The last gear of a quarter-turn valve drive needs designing, 4,000 a year. Origin on its own axis.

It is driven by a 12-tooth pinion, module 1.25, profile shift +0.3, 15.5 mm long, whose axis lies 32.5 mm away at 23° from +x. It sits on a shaft's hexagon, 18.94 mm across flats, and rests on the end face of a bronze bush, 24 to 28 mm across. Another wheel passes 15.2 mm above that face.

The gear's middle line swings from -45° to +45° about +x. Two fixed round posts, about 9.4 mm across, stand at x = -16.3 mm, y = ±11.0 mm. The gear itself must run against them about 4° past each end, in case a limit switch fails.

It delivers 40 Nm, and 43 Nm against a stop. Greased for life in a closed housing.

The centre distance fixes the teeth: 2 × 32.5 / 1.25 = 52, less the pinion's 12, leaves 40. A shift of -0.3 balances the pinion's. At 40 Nm the teeth carry 40 / 0.025 = 1,600 N. I make the gear 14.6 mm thick, which clears the wheel above by 0.6 mm and gives about 250 MPa at the tooth root. That suits case-hardened 16MnCr5.

A full wheel would hit the posts, so I keep a 166° sector. Its straight edges lie 83° either side of the middle line. The posts stand at ±146° and reach 14° to either side of that, so an edge meets one at about 49°, which is the 4° asked for.

The 28 mm hub matches the bush's end face and leaves 3 mm outside the hexagon's corners. The blank is laser cut, the hexagon broached and the teeth hobbed; the faces are ground, because one of them runs on the bush.

CAD program (build123d, mm):

```python
"""Sector gear."""

from math import acos, cos, degrees, pi, radians, sin, tan
from build123d import *

CUT = Mode.SUBTRACT
SECTOR = (1.25, 40, -0.3, 19.5, 34.1)
BACKLASH = 0.06
SECTOR_ARC = 166
SECTOR_HUB = 28
SECTOR_AF = 19


def polar(r, angle, at=(0, 0)):
    return at[0] + r * cos(radians(angle)), at[1] + r * sin(radians(angle))


def slope(angle):
    return tan(radians(angle))


def tip_d(gear):
    return gear[0] * (gear[1] + 2 + 2 * gear[2])


def socket(af, z0, z1):
    with BuildSketch(Plane.XY.offset(z0)) as hole:
        RegularPolygon(af / 2, 6, major_radius=False)
    extrude(hole.sketch, z1 - z0, mode=CUT)


def teeth(gear, z=0):
    """Cuts 20 degree involute teeth into a blank that stands on z; a tooth lies on +x."""
    m, n, shift, z0, z1 = gear
    base, root, tip = m * n / 2 * cos(radians(20)), tip_d(gear) / 2 - 2.25 * m, tip_d(gear) / 2
    involute = lambda r: tan(a := acos(min(base / r, 1))) - a
    half = lambda r: degrees((pi / 2 + 2 * shift * slope(20) - BACKLASH / m) / n + involute(m * n / 2) - involute(r))
    form = max(base, root + 0.4 * m)
    with BuildSketch(Plane.XY.offset(z)) as gaps:
        with BuildSketch(mode=Mode.PRIVATE) as gap:
            with BuildLine():
                for side in (1, -1):
                    flank = [polar(r, side * (180 / n - half(r))) for r in (root + 0.2 * m, form, (form + tip) / 2, tip + 0.1)]
                    Line(flank[:2])
                    ThreePointArc(flank[1:])
                    Line(flank[3], (tip + m, 0))
                ThreePointArc(flank[0], (root, 0), (flank[0][0], -flank[0][1]))
            make_face()
        with PolarLocations(0, n, 180 / n):
            add(gap.sketch)
    extrude(gaps.sketch, z1 - z0, mode=CUT)


def sector_outline():
    with BuildSketch() as outline:
        Circle(tip_d(SECTOR) / 2)
        Polygon((0, 0), *[polar(60, a) for a in (SECTOR_ARC / 2, 135, 225, -SECTOR_ARC / 2)], align=None, mode=CUT)
        Circle(SECTOR_HUB / 2)
        fillet(outline.vertices().filter_by(lambda v: abs(Vector(v).length - SECTOR_HUB / 2) < 0.01 and v.X > 0), 3)
    return outline.sketch


outline = sector_outline()
with BuildPart() as sector:
    extrude(outline, SECTOR[4] - SECTOR[3])
    teeth(SECTOR)
    socket(SECTOR_AF, 0, SECTOR[4] - SECTOR[3])

result = sector.part
```
